This wall closes the end of a robot's hull and takes its towing and winching loads. It stands between two side plates 436 mm apart, whose ends are 235 mm high. 6 mm in from those ends they have holes for M6 screws, 20, 65, 135 and 215 mm above the wall's lower edge, and for 6 mm dowels, 42 and 175 mm above it. From the middle of its lower edge, M20 tow bosses sit at x = ±120 mm, 88 mm up; a winch or alarm foot has M8 threads at x = ±62, 127 and 203 up; two rope-guide cheeks use M10 screws at x = ±76, 45 and 85 up; and a camera needs M5 threads at x = ±38, 189 up. One tow ring pulls straight out with 5.9 kN, and the winch pulls 1 t along the wall, which the rope guide turns straight out, up to 33 mm to either side of the middle. Hands reach its edges; 80 a year.

The winch rope governs. Its guide turns the 9.81 kN straight out and hangs on two cheeks, each 142 mm from a side plate. With the rope 33 mm off the middle, the nearer side plate holds 9.81 kN × 251 / 436 = 5.65 kN, so the moment is 5.65 kN × 142 mm = 802 N m; a tow ring gives 448 N m. Even if only a strip 100 mm high works, less two 11 mm holes, 12 mm plate sees about 430 MPa. That suits 7075-T6 and would be too much for soft sheet alloys.

The plate is 436 × 235 mm. Its side edges each have four M6 threads, 16 mm deep, and two 6 mm dowels, which take the winch's pull in shear and don't rely on the screws alone.

The holes for winch, cheeks and tow bosses are plain, since their threads are in the neighbours. Only the camera's are tapped. One pattern serves both ends of the robot, with winch or alarm on the same four holes.

It is laser-cut oversize and milled to size, and its edges are deburred for hands. Drilling, reaming and tapping follow in a jig.

The model, in CadQuery:

```python
"""End bulkhead. y is the height above the floor: the middle of the lower edge is at x = 0, y = 525."""

import math
import cadquery as cq

PLATE = 12
BAY_X = 230
BAY_IN = BAY_X - PLATE
END_LOW = 525
END_TOP = 760
END_WALL_Z = (545, 590, 660, 740)
HULL_TAP = 16  # depth of the M6 threads in the plates' edges; the seams are closed with sealant
DOWELS = {4: (16, 10), 6: (24, 12), 8: (24, 14)}
END_DOWEL_Z = (567, 700)
TOW_X = 120
TOW_Z = 613
CAMERA_Z = 714
CAMERA_SCREW_X = 38
WINCH_Z = 690
WINCH_SCREWS = (124, 76)
FAIRLEAD_SCREW_X = 76
CHEEK_SCREW_Z = (570, 610)
PITCH = {3: 0.5, 4: 0.7, 5: 0.8, 6: 1, 8: 1.25, 10: 1.5, 12: 1.75, 16: 1.5, 20: 2.5, 25: 1.5, 40: 1.5}
CLEAR = {3: 3.4, 4: 4.5, 5: 5.5, 6: 6.6, 8: 9, 10: 11, 12: 13.5, 20: 22}
TAP_DRILL = {3: 2.5, 4: 3.3, 5: 4.2, 6: 5, 8: 6.8, 10: 8.5, 12: 10.2, 16: 14.5, 20: 17.5, 25: 23.5}


def tan(degrees):
    return math.tan(math.radians(degrees))


def paired(points):
    """The points and their images across x = 0."""
    return [(s * x, y) for x, y in points for s in (-1, 1)]


def grid(across, along, at=(0, 0)):
    return [(at[0] + i * across / 2, at[1] + j * along / 2) for i in (-1, 1) for j in (-1, 1)]


def drill_room(z, d, depth, thread=0, thread_depth=0):
    """A blind hole into the edge at x = BAY_IN, at height z."""
    mouth = [(0, thread / 2), (-thread_depth, thread / 2), (-thread_depth, d / 2)] if thread else [(0, d / 2)]
    return (
        cq.Workplane("XY", origin=(BAY_IN, z, PLATE / 2))
        .polyline([(0, 0), *mouth, (-depth, d / 2), (-depth - d / 2 / tan(59), 0)])
        .close()
        .revolve(360, (0, 0), (1, 0))
    )


def tap(z, m, depth):
    """Blind threads, drilled three pitches deeper."""
    return drill_room(z, TAP_DRILL[m], depth + 3 * PITCH[m], m, depth)


def dowel_seat(z, d):
    """Blind and reamed; the dowel is pressed in."""
    return drill_room(z, d, DOWELS[d][1] + 2)


WINCH_HOLES = grid(*WINCH_SCREWS, (0, WINCH_Z))
CHEEK_HOLES = [(FAIRLEAD_SCREW_X, z) for z in CHEEK_SCREW_Z]


def make_end_bulkhead():
    part = (
        cq.Workplane("XY")
        .moveTo(0, (END_LOW + END_TOP) / 2)
        .rect(2 * BAY_IN, END_TOP - END_LOW)
        .extrude(PLATE)
        .faces(">Z")
        .workplane(origin=(0, 0, PLATE))
        .pushPoints(paired([(TOW_X, TOW_Z)]))
        .hole(CLEAR[20])
        .pushPoints(WINCH_HOLES)
        .hole(CLEAR[8])
        .pushPoints(paired(CHEEK_HOLES))
        .hole(CLEAR[10])
        .pushPoints(paired([(CAMERA_SCREW_X, CAMERA_Z)]))
        .hole(5)
    )
    edge_holes = [tap(z, 6, HULL_TAP) for z in END_WALL_Z] + [dowel_seat(z, 6) for z in END_DOWEL_Z]
    for hole in edge_holes:
        part = part.cut(hole).cut(hole.mirror("YZ"))
    return part


result = make_end_bulkhead()
```
